We need the carrier for a moving coil that swings a solar insect's feeler. Measure from the coil's centre, on the swing axis.

Inside it stands a fixed core of 6.4 mm radius, 6 mm long on the axis. Outside, the yoke leaves a clear radius of 8.4 mm. The winding is 640 turns of 0.025 mm enamelled wire and needs about 1.1 mm² of section. At each end of the axis an insulating plate lies 5.3 mm from centre; it has two notches 2.1 mm wide, with floors 3.7 mm apart, and must be held from turning. A 0.3 mm feeler wire crosses the axis 6.4 mm from centre, square to the coil's plane.

Two 1 mm pins on a 5.5 mm radius, 111 degrees apart, stop the swing after 52 degrees. The swing must be damped without a separate damper. Indoor use, 400 a year.

Damping without another part means a closed conducting ring, so I mill the former from 6061-T6 plate with no seam. The wire's own enamel insulates it from the metal.

The window is 13.8 x 9.2 mm, which clears the core by 0.5 mm at the sides and 1.6 mm at each end. The pins and the 52 degree swing fix the width at 4.4 mm. Its outer corners then sweep a 7.9 mm radius, 0.5 mm inside the yoke.

Floor and cheeks are 0.3 mm thick. The channel is 3.8 mm wide and 0.4 mm deep, so a 0.3 mm winding stays 0.1 mm below the rims and clear of the end plates.

At each end the cheeks rise into two horns, 2 mm wide, which enter the plate's notches. A 0.4 mm slot across the horns holds the feeler square to the coil. The window is cut last, with the ring stuck down, because clamping would distort walls this thin.

The model, in CadQuery:

```python
"""Coil former."""

import cadquery as cq

FORMER_L, FORMER_H, FORMER_W = 13.8, 9.2, 4.4  # inside length and height, width
FORMER_T, CHEEK_H = 0.3, 0.4
FORMER_R = 1.2
HORN_W, HORN_H, HORN_SLOT_W = 2, 1.4, 0.4
WINDING_W = FORMER_W - 2 * FORMER_T
RIM = FORMER_H / 2 + FORMER_T + CHEEK_H
SADDLE_T = 0.5
COIL_FACE = RIM + SADDLE_T
CROSS_Z = 0.6
FEELER_D = 0.3


def coil_block(grow, width):
    return (
        cq.Workplane("XZ")
        .rect(FORMER_L + 2 * grow, FORMER_H + 2 * grow)
        .extrude(width / 2, both=True)
        .edges("|Y")
        .fillet(FORMER_R + grow)
    )


slot_floor = COIL_FACE + CROSS_Z - FEELER_D / 2
horns = cq.Workplane("XZ").rect(HORN_W, 2 * (RIM + HORN_H)).extrude(FORMER_W / 2, both=True)
horn_slots = (
    cq.Workplane("XZ")
    .rarray(1, 2 * slot_floor + HORN_H, 1, 2)
    .rect(HORN_SLOT_W, HORN_H)
    .extrude(FORMER_W / 2, both=True)
)

# the channel for the winding
channel = coil_block(FORMER_T + CHEEK_H + 2 * HORN_H, WINDING_W).cut(
    coil_block(FORMER_T, FORMER_W)
)

result = (
    coil_block(FORMER_T + CHEEK_H, FORMER_W)
    .union(horns)
    .cut(horn_slots)
    .cut(coil_block(0, FORMER_W))
    .cut(channel)
)
```
